On top of a robot's cast aluminium base turns a hollow holder that drives the wrist. Its two bearings need a seat that stays tight between 5 °C and about 50 °C, next to warm motors.

Measure heights from the base's top. The bearings are 50 x 65 x 7, at 3 to 10 and 19 to 26, with a loose spacer between their outer rings. It is 9.1 long, and so lifts the upper outer ring by 0.1 to preload the pair. The holder's collar, 54 across, turns below them from 1 to 3. The base has four M4 threads on an 80 mm circle and two 4 mm dowels on the same circle, midway between threads.

A gear case slips over the seat: its bore is 70, its underside rests at 11, and a lip in it presses on the upper outer ring at 26.1. Its four M4 screws pass through the seat's flange into the base. Gear distance depends on this fit. Tooth load is about 35 N at peak. 400 a year.

Warmth decides the material. The seat grips the 65 mm rings by 0.02 mm. Aluminium grows about 11 millionths per degree more than bearing steel, so 30° of warming would open it by 65 x 11e-6 x 30 = 0.021 and the grip would be gone. C45 grows with the rings.

It is turned from tube. One straight bore takes both bearings and the spacer, so they share one axis, and it ends on a lip at height 3. The lip's bore of 61 clears the 54 mm collar.

Outside, the barrel is 69.97 across to centre the gear case, which leaves 2.5 mm of wall. It ends at 25.7, a little below the bearing, so that the case's lip presses on the ring and not on the seat. The flange is 88 across and 11 high, where the case rests. Its dowel holes are 4.05, so that both dowels enter.

The part in FreeCAD (millimetres):

```python
"""Gimbal seat. Of steel, so that it keeps its grip on the bearings when it is warm; its barrel centres the gear case."""

import math
import FreeCAD as App
import Part
from FreeCAD import Vector

PLAY = 0.03
DRAW_UP = 0.3
SEAT_GRIP = 0.01
DOWEL_SLIP_D = 4.05  # reamed, so that both dowels of a wide pair enter
THIN_BEARING = (50, 65, 7)
SEAT_D = 70
SEAT_H = 26
SEAT_FLANGE_D = 88
SEAT_FLANGE_T = 11
SEAT_PCD = 80
SEAT_LIP_D = 61
SEAT_LOW = 3
SCREWS = {2: (3.8, 2, 1.5, 2.2, 0.4), 2.5: (4.5, 2.5, 2, 2.9, 0.45), 3: (5.5, 3, 2.5, 3.4, 0.5), 4: (7, 4, 3, 4.5, 0.7), 5: (8.5, 5, 4, 5.5, 0.8), 6: (10, 6, 5, 6.6, 1), 8: (13, 8, 6, 9, 1.25)}
LEAD_IN = 0.3


def polar(r, angle, x=0):
    return x + r * math.cos(math.radians(angle)), r * math.sin(math.radians(angle))


def half_section(*corners):
    """What is revolved about z: corners (diameter, z), or (diameter, z, chamfer)."""
    points = []
    for k, (d, z, *edge) in enumerate(corners):
        here = Vector(d / 2, 0, z)
        neighbours = [Vector(other[0] / 2, 0, other[1]) for other in (corners[k - 1], corners[(k + 1) % len(corners)])]
        points += [here + (other - here).normalize() * edge[0] for other in neighbours] if edge else [here]
    return Part.Face(Part.makePolygon(points + [points[0]]))


def bore(d, places, depth, z=0, way=-1):
    """Upright holes from height z, to be subtracted."""
    return [Part.makeCylinder(d / 2, depth, Vector(x, y, z), Vector(0, 0, way)) for x, y in places]


def mouth(d, start, way, size=LEAD_IN):
    """The lead-in of a bore, to be subtracted."""
    return Part.makeCone(d / 2 + size, d / 2, size, start, way)


def fit_bore(d, places, depth, z=0, way=-1):
    """Upright reamed holes from height z, each with its lead-in."""
    return bore(d, places, depth, z, way) + [mouth(d, Vector(x, y, z), Vector(0, 0, way)) for x, y in places]


def circle_of(pcd, count, start=0):
    return [polar(pcd / 2, start + 360 * k / count) for k in range(count)]


def seat_holes(turn=0, x=0):
    """The screws and the dowels of the gimbal's seat."""
    return [[(x + a, b) for a, b in circle_of(SEAT_PCD, count, turn + start)] for count, start in ((4, 45), (2, 90))]


d, barrel, (screws, dowels) = THIN_BEARING[1] - 2 * SEAT_GRIP, SEAT_D - PLAY, seat_holes()
section = half_section((SEAT_LIP_D, 0), (SEAT_FLANGE_D, 0, LEAD_IN), (SEAT_FLANGE_D, SEAT_FLANGE_T, LEAD_IN), (barrel, SEAT_FLANGE_T), (barrel, SEAT_H - DRAW_UP, 0.5), (d, SEAT_H - DRAW_UP, 0.5),
                       (d, SEAT_LOW), (SEAT_LIP_D, SEAT_LOW))
housing = section.revolve(Vector(0, 0, 0), Vector(0, 0, 1), 360)
housing = housing.cut(bore(SCREWS[4][3], screws, SEAT_FLANGE_T, way=1) + fit_bore(DOWEL_SLIP_D, dowels, SEAT_FLANGE_T, way=1))

result = housing
Part.show(result)
```
